Two of these bars reach from a hanging claw to the operator's hands. Distances run along the bar from the centre of its joint with the handgrip.

- Handgrip: a round steel tube, 20 mm outside, cut square. It carries on from the bar's end, bent 30° down from the bar's line. The hand's centre is 110 mm along it.
- Cross member: joins the two bars 20 mm from the datum.
- Mounting plate: flat, against the bar's inner side from 607 mm to the far end at 660 mm.
- Hoses of 10 mm are tied along the top.
- Load: 200 N at one hand, in the worst direction in the bar's upright plane, taken by one bar alone.
- All joints are permanent. Painted, used outdoors.
- 600 a year.

A square tube suits the flat plate, the cross member and the hoses on top better than a round one. It is 20 × 20 × 2 in S355, sawn to length.

The worst pull acts 607 + 110 × cos 30° = 702 mm from the plate's edge. That makes 140 N m, and with a section modulus of about 0.73 cm³ the stress is some 190 MPa. S235 would have little left for rough handling, so the stronger grade is worth having.

The far end is cut square. The grip end is sawn 30° off square, so that its face is at right angles to the handgrip. The handgrip then needs only a plain cut, and the bend costs one angled saw cut and no tube bending. The slanted face is 23 mm high, which leaves a small ledge above and below the 20 mm round tube for the weld. At its four corners the square bore reaches up to 1.8 mm past the round tube, so the weld must run all round and fill these gaps.

The bar slopes down from the claw to the hands, so its far end faces up. Left open, it would let rain run in and stand in the handgrip, whose rubber sleeve is closed at the end. A ribbed plastic plug for 20 × 20 × 2 tube therefore closes the far end. It is pressed in after painting, with a bead of sealant under its head, because the ribs alone are not watertight. The mounting plate's weld stays off the end face, so that the head sits flat.

The part in build123d (millimetres):

```python
"""Handle bar. x = 0 is the end that takes the grip tube; the far end is plugged after painting."""

from math import cos, radians, sin
from build123d import *

CORNER = 1.5  # outer corner radius of hollow sections, in walls
BAR = 20
BAR_WALL = 2
BAR_L = 660
GRIP_DEG = 30


def hollow_section(w, h, wall, plane=Plane.YZ):
    with BuildSketch(plane) as section:
        RectangleRounded(w, h, CORNER * wall)
        RectangleRounded(w - 2 * wall, h - 2 * wall, (CORNER - 1) * wall, mode=Mode.SUBTRACT)
    return section.sketch


def mitre(at, angle):
    """The plane of a saw cut across x, leaning by angle toward +x as z rises."""
    return Plane(origin=(at, 0, 0), z_dir=(cos(radians(angle)), 0, -sin(radians(angle))))


with BuildPart() as bar:
    extrude(hollow_section(BAR, BAR, BAR_WALL, Plane.YZ.offset(-BAR)), BAR_L + BAR)
    split(bisect_by=mitre(0, -GRIP_DEG))

result = bar.part
```
